A foam battery box, 164 wide and 92 high, is closed at each end by one of these, thirty-six a year, and the same piece must serve both ends. From the middle of the box's end, it carries a circuit board with holes on 150 × 78 whose power plugs are pushed in along the lower edge, lets leads out of the box at 55 mm each side and 5 up and near the middle at 29.5 up, and holds a slide switch, 9 mm deep with screws 28 apart, facing down under the box at 45 to the right, seen from outside with the lid up, and 9 in from the end. Cradles grip the box from 20.5 mm in, and the 7 kg pack must not slide through them under 200 N, at -70 to 45 °C.

The cup slips over the box's end with 0.1 mm a side for glue. Its lip is 20 deep, so it ends 0.5 mm before the cradle, and its 2 mm edge becomes the stop that keeps the pack in place.

The end wall is mostly open: a window of 136 × 80 lets every lead through and saves weight. A bar 16 mm wide crosses it 17 below the middle. Two posts on the bar support the board between its corner bosses when a plug is pushed in. All six stand 6 mm proud of the wall, with 2.3 mm pilot holes for tapping screws.

Two more bosses, 9 high, hang under the cup and hold the switch by its ears, so its body fits in between.

PA12 powder printing gives thin walls with bosses in two directions, which a simple mould could not release.

CAD program (CadQuery, mm):

```python
"""Pack cup. Caps one end of the box, with bosses for a board and an isolator; z = 0 is the box's end."""

import cadquery as cq

SIDES = (-1, 1)  # left, right
BOND = 0.1  # glue line on each side of the box
PILOT = 2.3  # for a 2.9 tapping screw
TUB = (164, 380, 80)
LID = 12
CUP_WALL, CUP_DEEP, BOARD_BOSS, CUP_POSTS = 2, 20, 6, (24, -17)  # the posts back a board's sockets
ISOLATOR = (20, 10, 9)
ISOLATOR_AT = (45, -9)
ISOLATOR_SCREWS = 28
PACK_HOLES = (150, 78)


def grid(dx, dy):
    return [(i * dx / 2, j * dy / 2) for i in SIDES for j in SIDES]


POSTS = [(side * CUP_POSTS[0], CUP_POSTS[1]) for side in SIDES]
ISOLATOR_SEAT = (ISOLATOR_AT[0], -(TUB[2] + LID) / 2 - BOND - CUP_WALL - ISOLATOR[2], ISOLATOR_AT[1])

w, h = TUB[0] + 2 * BOND, TUB[2] + LID + 2 * BOND
cup = (
    cq.Workplane("XY", origin=(0, 0, CUP_WALL))
    .rect(w + 2 * CUP_WALL, h + 2 * CUP_WALL)
    .extrude(-(CUP_DEEP + CUP_WALL))
    .cut(cq.Workplane("XY").rect(w, h).extrude(-CUP_DEEP))
)

isolator_screws = cq.Workplane("XZ", origin=ISOLATOR_SEAT).pushPoints(
    [(side * ISOLATOR_SCREWS / 2, 0) for side in SIDES]
)
cup = cup.union(isolator_screws.circle(3.5).extrude(-(ISOLATOR[2] + 1), combine=False))
cup = cup.cut(isolator_screws.circle(PILOT / 2).extrude(-(ISOLATOR[2] + 1), combine=False))

board_screws = cq.Workplane("XY").pushPoints(grid(*PACK_HOLES) + POSTS)
cup = cup.union(board_screws.circle(3.5).extrude(CUP_WALL + BOARD_BOSS, combine=False))
cup = cup.cut(board_screws.circle(PILOT / 2).extrude(CUP_WALL + BOARD_BOSS, combine=False))

window = (
    cq.Workplane("XY")
    .rect(PACK_HOLES[0] - 14, PACK_HOLES[1] + 2)
    .extrude(CUP_WALL)
    .edges("|Z")
    .fillet(4)
    .cut(cq.Workplane("XY").center(0, CUP_POSTS[1]).rect(PACK_HOLES[0], 16).extrude(CUP_WALL))
)
cup = cup.cut(window)

result = cup
```
